- Job: fixed end stop for the vertical axis of a welding robot. A dog on the turning part strikes it from either side.
- Seat: a recess in the cast base, 10 mm deep, 80.1 mm long tangentially and 45 mm wide radially, its middle 177 mm from the axis. In its floor are two M10 threads, 60 mm apart tangentially.
- Dog: 26 mm wide, reaching out to radius 182 mm, between 27 and 69 mm above the recess floor.
- The turning body above the base has a radius of 152 mm and must pass freely.
- A rubber cap with 3 mm walls is pushed over the struck end.
- Free travel: ±170° from the position opposite the stop.
- Load: 620 N m of motor torque at teaching speed. In a crash at full speed this part should give way before the castings.
- 1,500 a year, indoors, with welding spatter.

The dog meets the tongue's inner edge first, at radius 162 mm, where the motor pushes with 620 / 0.162 = 3.8 kN. I mill an upside-down T from S235 flat bar, 30 mm deep radially, and zinc plate it.

The 80 mm foot fills the recess, so its end wall takes the push and the two M10 screws only hold the block down. The foot is 12 mm thick, with 11 mm holes.

The tongue is 20 mm thick and rises to 49 mm, which covers 22 mm of the dog's height. Even with the force at its tip, the root sees 3,800 × 37 / (30 × 20² / 6) = 70 MPa. That is well below yield, yet a full-speed crash bends this mild steel tongue and spares the iron. Radii of 8 mm ease the roots.

With its cap the tongue is 26 mm wide, so the dog meets it at about 171°. The tongue starts at radius 162 mm, and the cap still clears the turning body by 7 mm.

The model, in CadQuery:

```python
"""Stop block. The origin is the middle of the foot's underside, 177 mm from the robot's vertical axis; x is radial, z is up.
STOP_SEAT and STOP_TOP are heights above the base's underside."""

import cadquery as cq

CLEAR = {3: 3.4, 4: 4.5, 5: 5.5, 6: 6.6, 8: 9, 10: 11, 12: 13.5, 16: 18}  # ISO 273
STOP_SEAT = 116
STOP_TOP = 165
STOP_TONGUE = (30, 20)
STOP_FOOT, STOP_FOOT_THICK, STOP_SCREWS = 80, 12, [(0, 30), (0, -30)]

half = [(STOP_FOOT / 2, 0), (STOP_FOOT / 2, STOP_FOOT_THICK), (STOP_TONGUE[1] / 2, STOP_FOOT_THICK), (STOP_TONGUE[1] / 2, STOP_TOP - STOP_SEAT)]
roots = cq.selectors.BoxSelector(
    (-1, -STOP_TONGUE[1] / 2 - 0.1, STOP_FOOT_THICK - 0.1),
    (1, STOP_TONGUE[1] / 2 + 0.1, STOP_FOOT_THICK + 0.1),
)

block = (
    cq.Workplane("YZ")
    .polyline([*half, *[(-y, z) for y, z in half[::-1]]])
    .close()
    .extrude(STOP_TONGUE[0] / 2, both=True)
    .edges("|X and (>Z or <Z or >Y or <Y)")
    .fillet(1.5)
    .edges("|X")
    .edges(roots)
    .fillet(8)
)

# Screws
block = (
    block.faces("<Z")
    .workplane(origin=(0, 0, 0))
    .pushPoints(STOP_SCREWS)
    .hole(CLEAR[10])
)

result = block
```
